This wall closes the left flank of a drone's body between plates at z = 3 and z = 27 (mm; nose towards −y). The lower plate has 2.2 mm holes for it at (15.7, −13.6) and (16, 6.6). Its front end leans on a face at x = 11.1, y = −33 to −31, and its rear end meets a 6.3 mm post at (8.8, 33.8). A circuit board's rounded corner reaches x = 20.7 at y = −3.5, z = 7 to 8.6, and floats 1 mm. Its fixed screw at (18, −3.5), with a nut 4 mm across flats, stands up to z = 13. A video transmitter, 6 mm thick and 30.3 mm long over its ears, hangs with its top at z = 24 on M2 screws at (12.75, −15.05) and (12.75, 10.45); during assembly it slides in from the side and rests here before the lid goes on. A 15 mm strap crosses above it. Motor leads of 1.1 mm enter along the lower plate near y = −22 and 15. 300 a year, light.

Fixing comes from what is already there: two 1.9 mm pegs drop into the lower plate, and the transmitter's screws pass through two bosses 3 mm high under the lid. The bosses stand 19.9 mm clear of each other, so the strap passes between them.

The skin is 1.4 mm of PA12. A faceted bulge goes round the board's corner, with 1 mm of room inside and 0.9 mm of skin. A window lets the transmitter slide in. At its ends the wall thickens to 3.2 mm, and a shelf 1.2 mm thick carries each ear with 0.2 mm of play. The lower edge lifts to between z = 5.4 and 7 mm where the motor leads enter. A small pad at the front stops 0.2 mm short of its rest, and the rear end is hollowed to lap the post. Powder printing makes the bulge, shelves and pegs in one piece without tooling.

CAD program (build123d, mm):

```python
"""Side wall left. Stands on two pegs; its front end bears on the face at x = 11.1, and its rear end laps onto the post."""

import math
from build123d import *

LOW = (Align.CENTER, Align.CENTER, Align.MIN)
HIGH = (Align.CENTER, Align.CENTER, Align.MAX)
M2_CLEAR = 2.2
DECK = 3.0
POST_H = 24.0
CEILING = DECK + POST_H
POST_X, POST_Y = 8.8, 33.8
STACK = 25.5
BOARD_Y, VTX_Y = -3.5, -2.3
CAGE_X = 12.6
CAGE_T = 3.0
WALL_T, SILL = 1.4, 14.0
WALL_ROWS = [(-33, 13.8, 14.1, 13.6), (-15, 17.2, 15.6, 13.4), (9, 17.6, 15.6, 12.4), (22, 15.2, 14.2, 10.8), (29, 13, 13, 10.8), (32.6, 12.8, 12.8, 12.7)]
WALL = [(-15.4, DECK, 0.5), (8.4, DECK, 0.5), (9.5, 5.4, 1.5), (23, 6.6, 3), (32.4, 12.5, 2), (32.4, CEILING, 0.5), (-30.5, CEILING, 0.5), (-32.8, 22, 2), (-32.8, 9.5, 2), (-28, 7, 3), (-16.4, 5.4, 1.5)]
WINDOW_YS = (-18.6, 14.6)
WALL_WINDOW = [(WINDOW_YS[0], SILL + 0.6, 2), (WINDOW_YS[1], SILL + 0.6, 2), (WINDOW_YS[1], 24.4, 1), (WINDOW_YS[0], 24.4, 1)]
JAMB_T, JAMB_L, SHELF_T, WALL_PLAY = 3.2, 3.0, 1.2, 0.2  # a thick jamb at each end of the window, whose shelf takes an ear of the transmitter
WALL_PAD = (-32.8, -31, 12, 19)  # bears on the face at x = 11.1: from y, to y, from z, to z
WALL_PEGS, PEG_D, PEG_L, PEG_FOOT_D, PEG_FOOT_H = [(15.7, -13.6), (16, 6.6)], 1.9, 2.2, 2.6, 1.6
BULGE, BULGE_ROOM = [(DECK, 1.9), (12.2, 1.9), (SILL + 0.5, -0.6)], [(DECK - 1, 1), (11.9, 1), (13.6, -1)]
BOSS_D, BOSS_H = 5.6, 3.0  # a 15 mm battery strap passes between the bosses, over the transmitter
SLEEVE_D = 6.3
BOARD_W = 32.5
BOARD_CORNER = 5.5
VTX_H = 6.0
VTX_EAR = 4.8
VTX_TOP, VTX_END = CEILING - BOSS_H, (STACK + VTX_EAR) / 2


def both(points):
    return [(s * x, *rest) for x, *rest in points for s in ((1, -1) if x else (1,))]


def square(side, y):
    return both([(side / 2, y - side / 2), (side / 2, y + side / 2)])


def profile(corners):
    """A flat outline through corners (x, y, radius)."""
    with BuildSketch(mode=Mode.PRIVATE) as sketch:
        with BuildLine():
            ends = []
            for a, (x, y, r), b in zip(corners[-1:] + corners[:-1], corners, corners[1:] + corners[:1]):
                p = Vector(x, y)
                u, v = (Vector(a[:2]) - p).normalized(), (Vector(b[:2]) - p).normalized()
                half = math.acos(u.dot(v)) / 2
                ends.append((p + u * (r / math.tan(half)), p + v * (r / math.tan(half))))
                if r:
                    ThreePointArc(ends[-1][0], p + (u + v).normalized() * (r / math.sin(half) - r), ends[-1][1])
            for (_, start), (end, _) in zip(ends, ends[1:] + ends[:1]):
                Line(start, end)
        make_face()
    return sketch.sketch


VTX_SCREWS = square(STACK, VTX_Y)


def hood(rows):
    """A faceted cap over the board."""
    with BuildPart(mode=Mode.PRIVATE) as cap:
        for z, gap in rows:
            with BuildSketch(Plane((0, BOARD_Y, z))):
                RectangleRounded(BOARD_W + 2 * gap, BOARD_W + 2 * gap, BOARD_CORNER + gap, rotation=45)
        loft(ruled=True)
    return cap.part


def flank(inset):
    """The body's half, from the middle out to the side wall's skin less inset."""
    with BuildPart(mode=Mode.PRIVATE) as half:
        for y, foot, sill, top in WALL_ROWS:
            with BuildSketch(Plane.XZ.offset(-y)):
                Polygon((-1 - inset, DECK - 1), (foot - inset, DECK - 1), (sill - inset, SILL), (top - inset, CEILING + 1), (-1 - inset, CEILING + 1), align=None)
        loft(ruled=True)
    return half.part


def jambs():
    """Blocks from each of the transmitter's screws to beyond the window's end."""
    with BuildPart(mode=Mode.PRIVATE) as blocks:
        with BuildSketch(Plane.YZ):
            for s, end in zip((-1, 1), WINDOW_YS):
                ear, foot = VTX_Y + s * STACK / 2, VTX_TOP - VTX_H - WALL_PLAY - SHELF_T
                Polygon(*[(ear, foot), (end + s * JAMB_L, foot), (end + s * JAMB_L, CEILING + 1), (ear, CEILING + 1)][::s], align=None)
        extrude(amount=2 * CAGE_X)
    return blocks.part


with BuildPart() as wall:
    add(flank(0))
    extrude(Plane.YZ * profile(WALL), 2 * CAGE_X, dir=(1, 0, 0), mode=Mode.INTERSECT)
    add(split(hood(BULGE), Plane.YZ.offset(WALL_ROWS[1][2] - WALL_T / 2), mode=Mode.PRIVATE))
    add(extrude(Plane.YZ * profile(WALL_WINDOW), 2 * CAGE_X, dir=(1, 0, 0), mode=Mode.PRIVATE) - jambs(), mode=Mode.SUBTRACT)
    with Locations((CAGE_X, VTX_Y, CEILING)):
        Box(CAGE_X, STACK, BOSS_H, align=HIGH, mode=Mode.SUBTRACT)
    add(flank(WALL_T) - jambs(), mode=Mode.SUBTRACT)
    add(flank(JAMB_T), mode=Mode.SUBTRACT)
    add(hood(BULGE_ROOM), mode=Mode.SUBTRACT)
    with Locations((CAGE_X, VTX_Y, VTX_TOP)):
        Box(CAGE_X, 2 * (VTX_END + WALL_PLAY), VTX_H + WALL_PLAY, align=HIGH, mode=Mode.SUBTRACT)
    with Locations((POST_X, POST_Y)):
        Cylinder(SLEEVE_D / 2 + WALL_PLAY, CEILING, align=LOW, mode=Mode.SUBTRACT)
    y0, y1, z0, z1 = WALL_PAD
    with Locations((CAGE_X - CAGE_T / 2 + WALL_PLAY, y0, z0)):
        Box(2, y1 - y0, z1 - z0, align=Align.MIN)
    with Locations(*[(x, y, DECK) for x, y in WALL_PEGS]):
        Cylinder(PEG_FOOT_D / 2, PEG_FOOT_H, align=LOW)
        Cylinder(PEG_D / 2, PEG_L, align=HIGH)
    chamfer(wall.edges().group_by(Axis.Z)[0], 0.3)
    with Locations(*[(x, y, VTX_TOP) for x, y in VTX_SCREWS if x > 0]):
        Cylinder(BOSS_D / 2, BOSS_H, align=LOW)
        Cylinder(M2_CLEAR / 2 + 0.05, BOSS_H, align=LOW, mode=Mode.SUBTRACT)

result = wall.part
```
